A robot's upper arm has an opening at its shoulder end, through which the joint's screws and cable are reached. It needs a coloured cover that people see and touch.

- The opening is 73 mm across, in a flat milled face 102 mm across.
- Three M3 threads, 7 mm deep, lie evenly on an 83 mm circle.
- The screws are M3 x 8 socket heads, 5.5 mm across and 3 high. They must not stand out. They are set with thread locker.
- The arm moves close to patients, so no edge may catch skin or cloth.
- It is wiped with disinfectant and knocked now and then.
- It is removed only for service.
- 400 a year.

The cover must look finished without paint, so I mould it in coloured PC-ABS, which is tough enough for knocks. But many disinfectants crack common PC-ABS where it is strained, as under the screw heads, so I take a grade that its maker rates for hospital disinfectants. Liquid thread locker can crack it too, so the locker on these screws is a dry nylon patch on the thread. The part is small and has no undercuts, so a simple two-part tool is bearable even at 400 a year.

It is a shallow dome, 97 mm across and 9 mm high, with a 2.5 mm wall. In the round near the rim the inside has a radius of 2.2 mm, about the same centre as the outside's 4.7 mm. With 4.7 mm inside too, the wall would swell to 3.5 mm there, which can leave sink marks where people see them. Beside the three wells, where a boss runs into the side, the plastic is still up to 3.7 mm thick, and a small sink mark can show there. The diameter covers the screw circle and leaves 2.5 mm of the milled face round it. The side has a little draft and runs into the crown in a wide round, so nothing catches.

Each screw sits in a well 6.4 mm wide, inside a boss. The head bears on 2.5 mm of plastic right on the arm's face, so tightening does not bend the dome. It ends about 2 mm below the surface, and 5.5 mm of the screw's length goes into the arm. Wells and bosses taper to leave the tool.

CAD program (build123d, mm):

```python
"""Shoulder round cap."""

import math
from types import SimpleNamespace as Sizes
from build123d import *

CASING_WALL = 2
OUTPUT_FLANGE = 3
PRELOAD_HIGH = 1.2
CASING_SHOULDER = 1
RIM_HIGH = 6.3
HUB_GAP = 0.7
HUB_FLANGE = 1
HUB_LONG = 7
ENCODER_THICK = 2
LINING_THICK = 0.7
STAR_THICK = 1
BRAKE_SPRING_HIGH = 1.5
CLEAR = {2.5: 2.7, 3: 3.4, 4: 4.5, 5: 5.5, 6: 6.6, 8: 9}
LARGE_REAR = Sizes(name="Large", tube=18, bore=15, out_ring=30, ring_in=33, ring_room=42, ring=47, pin_r=29, post_r=35, post=3, board=77, board_hole=14, lead_r=34.5, lead=5, amps=14,
                   motor_plug=(8, -17), phase_pitch=5, brake_plug=(26, 12), bore_plug=(-21, 1), link_plug=(-17, 20))


def cartridge(**sizes):
    """A joint size, with the places along its axis worked out from its reducer, motor and bearing."""
    j = Sizes(**sizes)
    j.collar_end = j.input_end - 2
    j.stack_front = j.collar_end - 2
    j.stack_rear = j.stack_front - j.stack
    j.wall_front = j.stack_rear - j.coil - j.coil_gap
    j.spring_seat = j.wall_front - j.bearing[2] - PRELOAD_HIGH
    j.wall_rear = j.spring_seat - CASING_SHOULDER
    j.hub_front = j.wall_rear - HUB_GAP
    j.shaft_rear = j.hub_front - HUB_FLANGE
    j.star_rear = j.shaft_rear - LINING_THICK - STAR_THICK
    j.clip_front = j.star_rear - BRAKE_SPRING_HIGH
    j.hub_rear = j.hub_front - HUB_LONG
    j.rim = j.wall_rear - RIM_HIGH
    j.encoder_face = j.hub_rear - ENCODER_THICK
    j.link_face = j.out_z + OUTPUT_FLANGE
    j.seat_d, j.pilot, j.ring_seat = j.body + 2 * CASING_WALL, j.shaft + 5, j.flange + 0.6
    j.dowel_at = j.out_circle / 2, 180 / j.out_screws  # radius and angle: midway between two screws
    j.skirt_r = j.circle / 2 + j.screw + 0.5
    return j


SIZE_25 = cartridge(size=25, flange=115, flange_t=9, circle=102, screws=12, screw=4, screw_l=20, body=90, depth=27.5, out_z=21, bore=29, shaft=35, out_d=76, out_circle=57, out_screws=12, out_screw=4,
                    input_d=42, input_end=-33.5, input_circle=35.5, input_screw=3, input_hole=3.8, input_screw_l=50, motor=85, stack=23, coil=5.5, coil_gap=1.5, gap_d=63, rotor_bore=51, bare_rim=2.2, bearing=(45, 55, 6), rear=LARGE_REAR,
                    dowel=(6, 16, 7), brake_spring=(0.5, 135), torque=2.4, rated=140, peak=204, speed=95, grams=(1428, 420, 140, 461, 191, 27))
SHOULDER_MODULE = Sizes(side=SIZE_25, side_seat=99, axial=SIZE_25, axial_seat=145, cap_at=19, cap_high=37, lugs=((28, 46), (28, -46), (-73, 0)), turns=(0, 0),
                        rows=((96, 61, 96, -61, 61), (84, 62, 62, -64, 64), (75, 65, 15, -66, 67), (69, 71, -43, -45, 68), (65, 81, -64, 15, 66), (63, 103, -62, 75, 63), (61, 142, -61, 142, 61)))
CAP_WALL = 2.5
CAP_BOSS_D = 10
CAP_WELL_D = 6.4
SHOULDER_RING = 122
SHOULDER_HUB = Sizes(j=SIZE_25, seat=SHOULDER_MODULE.side_seat, r=SHOULDER_RING / 2, end_r=51, end=177, cap_r=48.5)
ROUND_CAP_HIGH = 9
CAP_SCREW_IN = 7
SECTION = Plane.XZ
UP = (Align.CENTER, Align.CENTER, Align.MIN)


def polar(r, angle):
    return r * math.cos(math.radians(angle)), r * math.sin(math.radians(angle))


def bolt_circle(d, count, start=0):
    return [polar(d / 2, start + k * 360 / count) for k in range(count)]


def half_section(profile):
    """The face that a turned piece is revolved from: points (radius, z)."""
    return Face(Wire.make_polygon([(r, 0, z) for r, z in profile]))


def spun(profile):
    return Solid.revolve(half_section(profile), 360, Axis.Z)


def screw_well(high):
    """The counterbore of a cap's screw, with draft."""
    return spun([(0, -1), (CLEAR[3] / 2, -1), (CLEAR[3] / 2, CAP_WALL), (CAP_WELL_D / 2, CAP_WALL), (CAP_WELL_D / 2 + high / 60, high), (0, high)])


def cap_room(inside, places, high):
    with BuildPart() as room:
        add(inside)
        with Locations(*places):
            Cone(CAP_BOSS_D / 2, CAP_BOSS_D / 2 + high / 60, high, align=UP, mode=Mode.SUBTRACT)
    return max(room.solids(), key=lambda s: s.volume)


def cap(outside, inside, places, high):
    with BuildPart() as shell:
        add(outside)
        add(cap_room(inside, places, high), mode=Mode.SUBTRACT)
        with Locations(*places):
            add(screw_well(high), mode=Mode.SUBTRACT)
    return shell.part


def round_cap_body(r, wall=0):
    r, high = r - wall, ROUND_CAP_HIGH - wall
    tighter = 0.9 * wall  # the inner round keeps the outer one's centre, so the wall stays even
    with BuildPart() as body:
        with BuildSketch(SECTION):
            with BuildLine():
                Polyline((0, high), (0, 0), (r, 0), (r - 0.2, high - 5.5 + tighter))
                edge = TangentArc((r - 0.2, high - 5.5 + tighter), (r - 4.5 + tighter, high - 1.3), tangent=(-0.1, 1))
                TangentArc((0, high), edge @ 1, tangent=(1, 0))
            make_face()
        revolve(axis=Axis.Z)
    return body.part


def cap_screws(r):
    return bolt_circle(2 * (r - CAP_SCREW_IN), 3, 90)


def round_cap_parts(r):
    return round_cap_body(r), round_cap_body(r, CAP_WALL), cap_screws(r), ROUND_CAP_HIGH + 2


result = cap(*round_cap_parts(SHOULDER_HUB.cap_r))
```
